Gears and motor leads at the knuckle of a prosthetic finger lie open and would catch the glove worn over the hand. They need a cover that moves with the finger.

Datum: the knuckle's pivot, y to the back of the hand, z along the finger. The finger's collar is 16 mm wide with a half-round back that ends at y = 23.5; its lower face is at z = 2.5. Inside are a gear bracket whose half-round lower end reaches z = -16.5 up to y = 10.8, a motor cup 12.4 mm wide that ends at y = 22.2 and reaches down to z = -5.5, and a gear that reaches z = -15.4.

The bracket has M1.6 threads in both sides at y = 9.55, z = -3.4, where its faces are 12.4 mm apart. Beside the pivot the fixed knuckle block leaves free a radius of 3.2 mm, and leads pass there. Loads are only knocks and the glove's rubbing. 1,000 a year, with no tooling money.

The cover continues the collar's outline: 16 mm wide, half round, flush at y = 23.5. From there it turns forward in a 90° elbow of 14 mm outer radius and ends at y = 5. The wall is 1 mm, which leaves 0.3 mm over the motor cup and the bracket's lower end where the cover runs straight. In the elbow the gap narrows to 0.19 mm at the cup's lower edge and 0.23 mm at the bracket's end.

Two flat ears run forward beside the pivot and hide it and the leads. They end in a curve 2.7 mm ahead of the pivot, inside the 3.2 mm that the block leaves free.

A boss inside each wall reaches in to the bracket's face, so that the countersunk M1.6 screws don't bend the wall. The heads lie flush and the glove has nothing to catch on.

A hollow elbow with inward bosses would need a mould with moving cores. With no tooling money it is printed in PA12 powder, then tumbled smooth and dyed.

CAD program (CadQuery, mm):

```python
"""Knuckle cover. An elbow over the mitre gears, with two ears that hide the pivot and the leads."""

import cadquery as cq

CLEAR = {1.6: 1.8, 2: 2.2, 2.5: 2.9, 3: 3.4, 4: 4.3}
SUNK_HEAD = {1.6: (3, 0.9), 2: (4.48, 1.3), 3: (6.72, 2)}  # ISO 14581 and ISO 10642: across, key
PLATE_Z = (2.5, 3.7)
COLLAR_W = 16
COLLAR_Y = (5.5, 23.5)
CUP_W = 12.4
COVER_WALL, COVER_BEND, COVER_EDGE, COVER_SCREW = 1, (9.5, -3.8), 5, (9.55, -3.4)

y, z = COVER_BEND
inner = COLLAR_W - 2 * COVER_WALL


def wall(normal):
    """The U-shaped section of the elbow, drawn from the bend line."""
    outer_r, inner_r = COLLAR_W / 2, inner / 2
    end = COLLAR_Y[1] - y
    centre = end - outer_r
    return (
        cq.Workplane(cq.Plane(origin=(0, y, z), xDir=(1, 0, 0), normal=normal))
        .moveTo(-outer_r, 0)
        .lineTo(-outer_r, centre)
        .threePointArc((0, end), (outer_r, centre))
        .lineTo(outer_r, 0)
        .lineTo(inner_r, 0)
        .lineTo(inner_r, centre)
        .threePointArc((0, end - COVER_WALL), (-inner_r, centre))
        .lineTo(-inner_r, 0)
        .close()
    )


def countersunk(mouth, d, depth):
    """A countersunk screw hole that enters towards -x."""
    head, hole = SUNK_HEAD[d][0] / 2, CLEAR[d] / 2
    return (
        cq.Workplane("XY", origin=mouth)
        .polyline([(0, 0), (0, head), (hole - head, hole), (-depth, hole), (-depth, 0)])
        .close()
        .revolve(360, (0, 0, 0), (1, 0, 0))
    )


cover = (
    wall((0, 0, 1)).extrude(PLATE_Z[0] - z)
    .union(wall((0, 0, 1)).revolve(90, (0, 0, 0), (-1, 0, 0)))
    .union(wall((0, 1, 0)).extrude(COVER_EDGE - y))
)

ear = (
    cq.Workplane("YZ", origin=(inner / 2, 0, 0))
    .polyline([(-2.7, -2.8), (COVER_EDGE, -2.8), (COVER_EDGE, z), (y, z), (y, PLATE_Z[0]), (-2.7, PLATE_Z[0])])
    .close()
    .extrude(COVER_WALL)
    .edges("|X and <Y")
    .fillet(2.6)
)
boss = (
    cq.Workplane("YZ", origin=(CUP_W / 2, 0, 0))
    .moveTo(*COVER_SCREW)
    .circle(2)
    .extrude((inner + COVER_WALL - CUP_W) / 2)
)
screw = countersunk((COLLAR_W / 2, *COVER_SCREW), 1.6, 3)

cover = cover.union(ear).union(ear.mirror("YZ"))
cover = cover.union(boss).union(boss.mirror("YZ"))
cover = cover.cut(screw).cut(screw.mirror("YZ"))

result = cover
```
